- Seals the screw cap under the filter bowl of a drone's spray pumps. The cap comes off daily to clean the strainer and to drain the tank.
- Bowl: flat end face, 32.8 mm inside and 38 mm outside.
- Cap: flat floor, 37.9 mm across inside its wall.
- Strainer: 26 mm tube that stands on the cap's floor and passes through the gasket. It stops against a shoulder in the bowl and so leaves 2.0 mm between floor and bowl.
- Pressure: only the liquid standing in the tank above.
- Herbicide, fertiliser and water.
- 30,000 a year, plus spares.

With a fixed gap of 2.0 mm the squeeze depends only on the sheet. A thickness of 2.5 mm is pressed by a fifth, which seals a low pressure, and the strainer's stop keeps the user from crushing it by overtightening.

The outside is 37.5 mm, so the cap's wall centres it with 0.2 mm all round and it stays in the cap when that is taken off. The bore is 29 mm. That clears the strainer by 1.5 mm a side and still reaches 1.9 mm inside the bowl's face, so the face is covered from its inner edge to 0.25 mm short of its rim, 2.35 of its 2.6 mm.

EPDM suits water-based farm chemicals. A flat ring needs no mould: it is cut from sheet with a simple die, and spares cost little.

CAD program (build123d, mm):

```python
"""Filter gasket."""

from build123d import *

FILLER_D = 118
FILLER_BORE = 100
SUMP_D = 48
FILTER_D = 38
STRAINER_D = 26
PUMP_THREAD = 28
PUMP_BORE = 21
VOLUTE_D = 55
PUMP_WALL = 2.5
GASKETS = {  # outside, bore and thickness of the sheet, which is squeezed by a fifth
    "cap": (FILLER_D - 1, FILLER_BORE + 1, 2.5), "sump": (SUMP_D - 0.5, SUMP_D - 8, 2.5), "union": (PUMP_THREAD - 0.4, PUMP_BORE, 2.5),
    "filter": (FILTER_D - 0.5, STRAINER_D + 3, 2.5), "pump": (VOLUTE_D + 3, VOLUTE_D - 2 * PUMP_WALL, 2.5)}


def outline(points, r=0):
    anticlockwise = sum(a[0] * b[1] - b[0] * a[1] for a, b in zip(points, [*points[1:], points[0]])) > 0
    with BuildSketch() as sketch:
        Polygon(*(points if anticlockwise else points[::-1]), align=None)
        if r:
            fillet(sketch.vertices(), r)
    return sketch.sketch


def pattern(feature, at, mode):
    """Adds or cuts a feature at a place, or at each of a list of places."""
    add([place * feature for place in (at if isinstance(at, list) else [at])], mode=mode)


def turned(profile, at=Pos(), mode=Mode.ADD):
    """Revolves (radius, z) points about the z of a place."""
    with BuildPart() as feature:
        revolve(Plane.XZ * outline(profile), Axis.Z)
    pattern(feature.part, at, mode)


def sleeve(d, bore, z0, z1, at=Pos(), mode=Mode.ADD):
    turned([(bore / 2, z0), (d / 2, z0), (d / 2, z1), (bore / 2, z1)], at, mode)


def plain_ring(d, bore, height):
    with BuildPart() as part:
        sleeve(d, bore, 0, height)
    return part.part


result = plain_ring(*GASKETS['filter'])
```
